We need 30,000 of these a year: the middle housing of a flat servo motor, which holds the stator and takes its heat. Datum: front face z = 0 on the shaft axis; rear face z = −34.5; +y is the cable side.
- Stator: steel ring 72.09 mm across, z −9.8 to −28, held against 1.91 N m. A 2 mm pin from the cable side clocks it at x = −9.2, z = −22.
- End pieces: spigots 71.05 × 2.5 mm in front, 74.55 × 1.5 mm behind; one 3 mm dowel each at (−21, 34), 5 mm deep.
- Four M4 screws pass through at (21.5, 35), repeated every 90°.
- M6 mounting screws, 10 mm heads, stand in front on a 90 mm circle at 45° and need access from behind.
- Cable outlet on a flat 39.7 mm from the axis: M2 threads at z = −28.1, x = ±10.7; M3 earth thread at z = −21.3, x = 7.4; three 1.3 mm leads, 2.6 mm apart, at z = −30.5.
- Stay within 80 mm square.

The outside can be the same from end to end, so I saw it from a 6063-T6 extrusion. That needs no draft, and the alloy conducts heat well. Each side is a flat lobe 51 mm wide. Between the lobes, recesses of 6.3 mm radius leave the 10 mm screw heads 1.3 mm of room.

The bore steps from 71 to 72 to 74.5 mm, so the stator enters from behind and stops on a shoulder at z = −9.8. The 72 mm bore is 0.09 mm under the ring. At 180 °C it opens by about 0.27 mm, which leaves 0.18 mm of play for shrinking it on. Cold, the mean hoop stress is near 0.09/72 × 70,000 = 88 MPa. Around the stator the wall is thinnest behind the recesses, 2.7 mm, and sees more than that.

A window of 10 × 4.8 mm passes the leads just behind the stator. The earth screw gets a 7 mm spot face, 0.1 mm deep, for bare contact.

The model, in CadQuery:

```python
"""Frame. An extrusion, bored to a shoulder for the stator and shrunk on it at 180 C, where it has 0.18 of play. Its front face is at z = 0; sizes named _Z are measured from the motor's mounting face, 8 in front of it."""

import math
import cadquery as cq

LEAD_IN = 0.4
CLEAR = {2: 2.4, 3: 3.4, 4: 4.5}  # clearance holes, ISO 273
FLANGE_T = 8
SPIGOT_D = 71
FRAME, FRAME_L = 79.4, 34.5
LOBE, LOBE_R, FLUTE_R = 51, 1.5, 6.3  # width of each side, its edges, the recess behind a mounting hole
TIE_AT = (21.5, 35)
DOWEL_AT, DOWEL_D, DOWEL_L, DOWEL_OUT = (-21, 34), 3, 8, 3
REAR_SEAT_D, REAR_SEAT_H = 74.5, 1.5
WINDOW_W, WINDOW_L, WINDOW_Z = 10, 4.8, -38.5  # way for the leads
EARTH_AT = (6.8, 7.4)
EARTH_PAD_D, EARTH_PAD_DEPTH = 7, 0.1  # its bare spot face
STATOR_PIN_D = 2
STATOR_PIN_Z = -30
STATOR_PIN_R = 35.7
LAND_W, LAND_Z, LAND_DEPTH = 43, (-39, -24), 0.2  # shallow lands beside the power outlet
MILLED_R = 2.2
FIRST_TOOTH = 15
STATOR_D = 72
STACK_FRONT_Z = -17.8
POWER_CAP_Z = -36.1
POWER_SCREW_Y = 10.7
POWER_PLAN = [(-6.4, 14), (5.5, 14), (13.2, 10.5)]

TIES = [TIE_AT, (-TIE_AT[1], TIE_AT[0]), (-TIE_AT[0], -TIE_AT[1]), (TIE_AT[1], -TIE_AT[0])]
REAR_SEAT_DEPTH = REAR_SEAT_H + 0.2
FRAME_BORE = [(REAR_SEAT_D / 2 + 0.3, -FRAME_L), (REAR_SEAT_D / 2, 0.3 - FRAME_L), (REAR_SEAT_D / 2, REAR_SEAT_DEPTH - FRAME_L),
              (STATOR_D / 2 + 0.3, REAR_SEAT_DEPTH - FRAME_L), (STATOR_D / 2, REAR_SEAT_DEPTH + 0.3 - FRAME_L),
              (STATOR_D / 2, STACK_FRONT_Z + FLANGE_T), (SPIGOT_D / 2, STACK_FRONT_Z + FLANGE_T), (SPIGOT_D / 2, -LEAD_IN), (SPIGOT_D / 2 + LEAD_IN, 0)]
LAND_X = (POWER_PLAN[0][1] + 0.5, LAND_W / 2)
EARTH_HOLE = (POWER_CAP_Z + EARTH_AT[0], EARTH_AT[1])  # z and x on the outlet side
STATOR_PIN_AT = (STATOR_PIN_Z, -STATOR_PIN_R * math.sin(math.radians(FIRST_TOOTH)))

# Extrusion
flutes = cq.selectors.BoxSelector((-LOBE / 2 - 1, -LOBE / 2 - 1, -FRAME_L), (LOBE / 2 + 1, LOBE / 2 + 1, 0))
frame = (
    cq.Workplane("XY").rect(FRAME, LOBE).extrude(-FRAME_L)
    .union(cq.Workplane("XY").rect(LOBE, FRAME).extrude(-FRAME_L))
    .edges("|Z").edges(flutes).fillet(FLUTE_R)
    .edges("|Z and (>X or <X or >Y or <Y)").fillet(LOBE_R)
)

# Bore, tie holes and dowel holes
bore = cq.Workplane("XZ").polyline([(0, -FRAME_L), *FRAME_BORE, (0, 0)]).close().revolve(360, (0, 0), (0, 1))
ties = cq.Workplane("XY").pushPoints(TIES).circle(CLEAR[4] / 2).extrude(-FRAME_L)
frame = frame.cut(bore).cut(ties)
for z in (0, -FRAME_L):
    dowel = (
        cq.Workplane("XY", origin=(*DOWEL_AT, z))
        .circle(DOWEL_D / 2)
        .extrude(DOWEL_L - DOWEL_OUT + 0.5, both=True)
    )
    frame = frame.cut(dowel)

# Outlet side: local x is z from the mounting face, local y is x
top = cq.Plane(origin=(0, FRAME / 2, FLANGE_T), xDir=(0, 0, 1), normal=(0, 1, 0))
window = (
    cq.Workplane(top)
    .moveTo(WINDOW_Z, 0)
    .rect(WINDOW_L, WINDOW_W)
    .extrude(-8)
    .edges("|Y").fillet(MILLED_R)
)
frame = frame.cut(window)
for side in (1, -1):
    land = (
        cq.Workplane(top)
        .moveTo(sum(LAND_Z) / 2, side * sum(LAND_X) / 2)
        .rect(LAND_Z[1] - LAND_Z[0], LAND_X[1] - LAND_X[0])
        .extrude(-LAND_DEPTH)
        .edges("|Y").fillet(MILLED_R)
    )
    frame = frame.cut(land)
holes = (
    cq.Workplane(top)
    .pushPoints([(POWER_CAP_Z, POWER_SCREW_Y), (POWER_CAP_Z, -POWER_SCREW_Y)]).circle(1)  # M2
    .pushPoints([EARTH_HOLE]).circle(1.5)  # M3
    .pushPoints([STATOR_PIN_AT]).circle(STATOR_PIN_D / 2)
    .extrude(-8)
)
earth_pad = cq.Workplane(top).pushPoints([EARTH_HOLE]).circle(EARTH_PAD_D / 2).extrude(-EARTH_PAD_DEPTH)

result = frame.cut(holes).cut(earth_pad)
```
